- Takes the drive from a gearmotor's pinion to a cross shaft in a pool robot, at about 100 rpm both ways.
- Pinion: stainless, 23 teeth, module 1.5, 20°, 8 mm wide, 36 mm from the cross shaft's axis. Required ratio: 25 to 23.
- The pinion is loose endwise on its motor shaft. A shoulder stops it inboard; this gear must stop it outboard, with no more than 1 mm of play.
- Cross shaft: hexagon, 8 mm across flats. Two clips on it leave 18.2 mm between their faces, the inner one 0.7 mm outboard of the pinion's inner face.
- Peak torque on the cross shaft: 2.7 N m, when a track jams.
- Wet, chlorinated, no grease.
- 30,000 a year.

Running wet against a steel pinion without grease suits acetal, moulded to shape. The ratio fixes 25 teeth.

At 2.7 N m the teeth carry 2,717 / 18.75 = 145 N. Over about 7 mm of shared width, that is about 40 MPa at the root, acceptable for a short jam.

A flange 43.5 mm across and 1.8 mm thick stands beyond the teeth. It overlaps the pinion's teeth by 4.5 mm and stops the pinion after 0.8 mm, so the motor shaft needs no clip.

A 15 mm hub brings the length to 18 mm, which fills the room between the clips. It also lengthens the grip on the hexagon. The bore is 8.1 mm in the middle and opens both ways by its draft, with a lead-in at one end.

The body is cored between hub and rim to a 2.5 mm web, so no section is thick enough to sink and pull the teeth out of round.

CAD program (CadQuery, mm):

```python
"""Transmission gear. z = 0 is its inboard end, 0.8 mm outboard of the pinion's inner face, and z points outboard."""

import math
import cadquery as cq

WALL = 2.5  # of the web between hub and rim
DRAFT = 1
FINE_DRAFT = 0.6  # on ribs, bores and deep walls
ROUND = WALL / 2  # in the corners where walls meet
FIT = 0.1  # play of a moulded or sintered bore on its shaft
MODULE = 1.5
SHAFT_TEETH = 25
BACKLASH = 0.25
GEAR_W = 8
GEAR_HUB = (15, 10)  # diameter, length
GEAR_FLANGE = (43.5, 1.8)  # keeps the motor pinion on its shaft: diameter, thickness
SHAFT_D = 8  # across the flats of the cross shaft's hexagon


def turned(points):
    """An outline of radius and height, revolved about z."""
    return cq.Workplane("XZ").polyline(points).close().revolve(360, (0, 0, 0), (0, 1, 0))


def lean(height, degrees=DRAFT):
    return height * math.tan(math.radians(degrees))


def flank_angle(teeth, radius, thin):
    """Half the angle that an involute tooth of 20 degrees spans at a radius."""
    pitch = MODULE * teeth / 2
    involute = lambda r: math.tan(a := math.acos(min(1, pitch * math.cos(math.radians(20)) / r))) - a
    return math.degrees((math.pi * MODULE - 2 * thin) / (4 * pitch) + involute(pitch) - involute(radius))


def polar(radius, degrees):
    return radius * math.cos(math.radians(degrees)), radius * math.sin(math.radians(degrees))


def gear_outline(teeth, thin=BACKLASH / 2, addendum=1, dedendum=1.25):
    """Involute teeth, the first on +x."""
    pitch = MODULE * teeth / 2
    tip, root = pitch + addendum * MODULE, pitch - dedendum * MODULE
    start = max(root, pitch * math.cos(math.radians(20)))
    flank = [(r, flank_angle(teeth, r, thin)) for r in (start, (start + tip) / 2, tip)]
    outline = cq.Workplane("XY").moveTo(*polar(start, -flank[0][1]))
    for k in range(teeth):
        mid, step = 360 * k / teeth, 360 / teeth
        rising, falling = ([polar(r, mid + way * a) for r, a in flank] for way in (-1, 1))
        outline = (
            outline.threePointArc(rising[1], rising[2])
            .lineTo(*falling[2])
            .threePointArc(falling[1], falling[0])
        )
        if start > root:
            outline = outline.lineTo(*polar(root, mid + flank[0][1])).lineTo(*polar(root, mid + step - flank[0][1]))
        if k < teeth - 1:
            outline = outline.lineTo(*polar(start, mid + step - flank[0][1]))
    return outline.close()


def hexagon(rows):
    """A straight loft through hexagons with a corner toward +x: z, size across the flats."""
    body, height = cq.Workplane("XY"), 0
    for z, across_flats in rows:
        body = body.workplane(offset=z - height).polygon(6, across_flats / math.cos(math.radians(30)))
        height = z
    return body.loft(ruled=True)


def gear_hollow(teeth, hub, depth, radius):
    """What is cored from a moulded gear between hub and rim, from z = 0."""
    rim = MODULE * (teeth / 2 - 1.25) - 1.8
    hollow = turned([(hub, 0), (rim, 0), (rim - 0.2, depth), (hub + 0.2, depth)])
    return hollow.faces(">Z").edges().fillet(radius)


size, half = SHAFT_D + FIT, (GEAR_W + GEAR_HUB[1]) / 2
mouth = size + 2 * lean(half, FINE_DRAFT)

flange_r, flange_t = GEAR_FLANGE[0] / 2, GEAR_FLANGE[1]
hub_r, hub_l = GEAR_HUB[0] / 2, GEAR_HUB[1]
flange_top = GEAR_W + flange_t

# flange and hub, rounded where they meet
flanged_hub = turned([
    (0, GEAR_W),
    (flange_r, GEAR_W),
    (flange_r - lean(flange_t), flange_top),
    (hub_r - lean(flange_t), flange_top),
    (hub_r - lean(hub_l), GEAR_W + hub_l),
    (0, GEAR_W + hub_l),
])
flanged_hub = flanged_hub.edges(
    cq.selectors.BoxSelector(
        (-hub_r - 1, -hub_r - 1, flange_top - 0.1),
        (hub_r + 1, hub_r + 1, flange_top + 0.1),
        boundingbox=True,
    )
).fillet(ROUND)

result = (
    gear_outline(SHAFT_TEETH)
    .extrude(GEAR_W)
    .union(flanged_hub)
    .cut(gear_hollow(SHAFT_TEETH, hub_r - 0.3, GEAR_W - WALL + flange_t, ROUND))
    .cut(hexagon([(0, mouth + 1), (0.6, mouth), (half, size), (2 * half, mouth)]))
)
```
